Tools for a welding robot bolt to a standard face, ISO 9409-1-40-4-M6: a 50 mm pilot, a 25 H7 recess, four M6 threads on a 40 mm circle and a 6 mm dowel hole on the same circle. An adapter has to carry this face on the last reducer's output, whose end is the datum. The output is 46 mm across, stands 4 mm out of a fixed case of 74 mm, and has six M4 threads, 10 mm deep, on a 17 mm circle. The tool face must lie 12 mm ahead of the datum. It carries 6 kg and a peak torque of 23 N m, tools are changed often, and hot spatter lands on it. Production is 1,500 a year.

Frequent tool changes wear threads and pilots, and spatter has to be scraped off, so I choose C45 steel over aluminium. All main faces are round about one axis: the part is turned, drilled, tapped and blackened.

At the back, a 46 mm recess, 2 mm deep, centres the flange on the output and still leaves 2 mm to the fixed case. The standard's 25 mm recess is cut 8 mm deep, down to a 4 mm web. Six M4 screws pass through this web with their heads sunk 4 mm below the tool face, so a tool's spigot still has room. At 6 kN each, friction holds 6 × 6,000 × 0.15 × 0.0085 = 46 N m, above the 23 N m peak. The body is 56 mm across behind the pilot, which leaves 5 mm of wall round the output. A 5 mm hole goes through the web's middle.

The model, in build123d:

```python
"""Tool flange.

The origin is the wrist's centre, on the flange's axis, and z runs toward the tool: the datum, the output's end, lies at z = 88, and the
tool face at z = 100.
"""

import math
from types import SimpleNamespace as Sizes
from typing import NamedTuple
from build123d import *
from build123d.topology import SkipClean

WRIST = 100
LEAD_IN = 0.5
PITCH = {3: 0.5, 4: 0.7, 5: 0.8, 6: 1, 8: 1.25, 10: 1.5, 12: 1.75}
CLEAR = {3: 3.4, 4: 4.5, 5: 5.5, 6: 6.6, 8: 9, 10: 11}


def seat(side, level, a=0, b=0):
    """A place on a face that looks toward side; a and b are the other two coordinates, in the order x, y, z."""
    k = "XYZ".index(side[1])
    origin, normal = [a, b], [0, 0]
    origin.insert(k, level)
    normal.insert(k, 1 if side[0] == "+" else -1)
    return Plane(tuple(origin), x_dir=(0, 1, 0) if k == 0 else (1, 0, 0), z_dir=tuple(normal)).location


def seats(side, level, spots=((0, 0),)):
    return [seat(side, level, *spot) for spot in spots]


def polar(r, degrees, centre=(0, 0)):
    return (centre[0] + r * math.cos(math.radians(degrees)), centre[1] + r * math.sin(math.radians(degrees)))


def ring(d, count, centre=(0, 0)):
    """Evenly spaced spots on a pitch circle, half a step off the first axis."""
    return [polar(d / 2, (k + 0.5) * 360 / count, centre) for k in range(count)]


def heading(place, *local):
    way = (place * Pos(*(local or (0, 0, 1)))).position - place.position
    return [round(v, 6) for v in way.normalized()]


def outline(corners):
    """A flat face through corners (a, b) or (a, b, radius)."""
    spots, turns = [Vector(*c[:2]) for c in corners], []
    for k, (here, corner) in enumerate(zip(spots, corners)):
        back, on = (spots[k - 1] - here).normalized(), (spots[(k + 1) % len(spots)] - here).normalized()
        if len(corner) == 2:
            turns.append([here])
            continue
        r, half = corner[2], math.radians(back.get_angle(on)) / 2
        crown = here + (back + on).normalized() * (r / math.sin(half) - r)
        turns.append([here + back * (r / math.tan(half)), crown, here + on * (r / math.tan(half))])
    edges = []
    for turn, following in zip(turns, turns[1:] + turns[:1]):
        if len(turn) == 3:
            edges.append(Edge.make_three_point_arc(*turn))
        if (following[0] - turn[-1]).length > 1e-6:
            edges.append(Edge.make_line(turn[-1], following[0]))
    flat = Face(Wire(edges))
    return flat if flat.normal_at().Z > 0 else outline(corners[::-1])


def oblong(a0, a1, b0, b1, r=0):
    return [(a, b, r) if r else (a, b) for a, b in ((a0, b0), (a1, b0), (a1, b1), (a0, b1))]


def spun(corners, axis="Z", centre=(0, 0)):
    """A body of revolution through corners (radius, level) about an axis through centre."""
    half = Plane.XZ * outline(corners)
    with BuildPart() as turned:
        revolve(half, Axis.Z)
    return seat("+" + axis, 0, *centre) * turned.part


def contour(steps, edge, inside=False):
    """Corners (radius, level) of a row of diameters: start, then (diameter, end) for each, with the length of a cone that leads to it,
    if it has one. Edges that stand out are chamfered."""
    level, corners, way = steps[0], [], -1 if inside else 1
    for k, (d, end, *cone) in enumerate(steps[1:], 1):
        r = d / 2
        proud = [edge and d and (not 0 < j < len(steps) or way * (d - steps[j][0]) > 2 * edge) for j in (k - 1, k + 1)]
        corners += [(r - way * edge, level), (r, level + edge)] if proud[0] and not cone else [(r, level + sum(cone))]
        corners += [(r, end - edge), (r - way * edge, end)] if proud[1] else [(r, end)]
        level = end
    return corners


def stepped(outer, inner=None, edge=LEAD_IN):
    """A turned body about z from its outside and inside diameters."""
    hollow = contour(inner, edge, True)[::-1] if inner else [(0, outer[-1][1]), (0, outer[0])]
    return spun(contour(outer, edge) + hollow)


class Cut(NamedTuple):
    """One feature at each of its places; a place's z points out of the metal, toward the tool."""

    kind: str
    places: list
    d: float = 0
    depth: float = 0
    above: float = 0  # how high metal may stand over the place
    cored: float = 0  # the hole that is there before
    pitch: float = 0
    corners: list = None


def drilled(places, d, depth):
    return Cut("drill", places, d, depth)


def reamed(places, d, depth):
    return Cut("ream", places, d, depth)


def tapped(places, d, depth, pitch=0):
    return Cut("tap", places, d, depth, pitch=pitch or PITCH[d])


def pilot_hole(cut):
    """Diameter and full depth of the drilled hole under a feature."""
    if cut.kind == "tap":
        return round(cut.d - cut.pitch + 0.01, 1), cut.depth + 2 * cut.pitch
    return (cut.d - 0.2, cut.depth + 1) if cut.kind == "ream" else (cut.d, cut.depth)


def drill_point(d):
    return d / 2 / math.tan(math.radians(70))


def flat_corners(cut):
    """A face's corners in its place's own x and y."""
    mirrored = min(heading(cut.places[0], 0, 1, 0)) < -0.5
    return [(a, -b if mirrored else b, *r) for a, b, *r in cut.corners]


def swept(cut):
    """The room that a feature clears."""
    r = cut.d / 2
    if cut.kind == "face":
        return Solid.extrude(outline(flat_corners(cut)), (0, 0, cut.above))
    if cut.kind == "mill":
        return spun(oblong(0, r, -cut.depth, cut.above + 0.5))
    if cut.kind == "bore":
        return spun([(0, 0), (r + LEAD_IN, 0), (r, -LEAD_IN), (r, -cut.depth), (0, -cut.depth)])
    d, depth = pilot_hole(cut)
    deeper = [(d / 2, -cut.depth), (d / 2, -depth)] if d < cut.d else []
    return spun([(0, 0.5), (r, 0.5), (r, -cut.depth), *deeper, (0, -depth - drill_point(d))])


def machine(builder, cuts):
    """Cuts the features, one after the other, into the part that is being built."""
    part = builder.part
    with SkipClean():
        for cut in cuts.values():
            room = swept(cut)
            part = part.cut(*[place * room for place in cut.places])
    add(part, mode=Mode.REPLACE)


J6 = Sizes(back=41, seat=60, front=84, output=88, rim=74, body=54, fixed_ring=65, output_ring=17, cord=46)
FLANGE_SCREWS, FLANGE_DOWEL = ring(40, 4), [(20, 0)]
TOOL_FLANGE = ((J6.output - 2, (56, WRIST - 6), (50, WRIST)), (J6.output - 2, (46, J6.output), (5, WRIST - 8), (25, WRIST)))
TOOL_FLANGE_CUTS = {
    "screw holes": drilled(seats("+Z", WRIST - 8, ring(J6.output_ring, 6)), CLEAR[4], 5),
    "tool threads": tapped(seats("+Z", WRIST, FLANGE_SCREWS), 6, 8.5),
    "dowel hole": reamed(seats("+Z", WRIST, FLANGE_DOWEL), 6, 7),
}
steps = TOOL_FLANGE
cuts = TOOL_FLANGE_CUTS

with BuildPart() as piece:
    add(stepped(*steps))
    if cuts:
        machine(piece, cuts)

result = piece.part
```
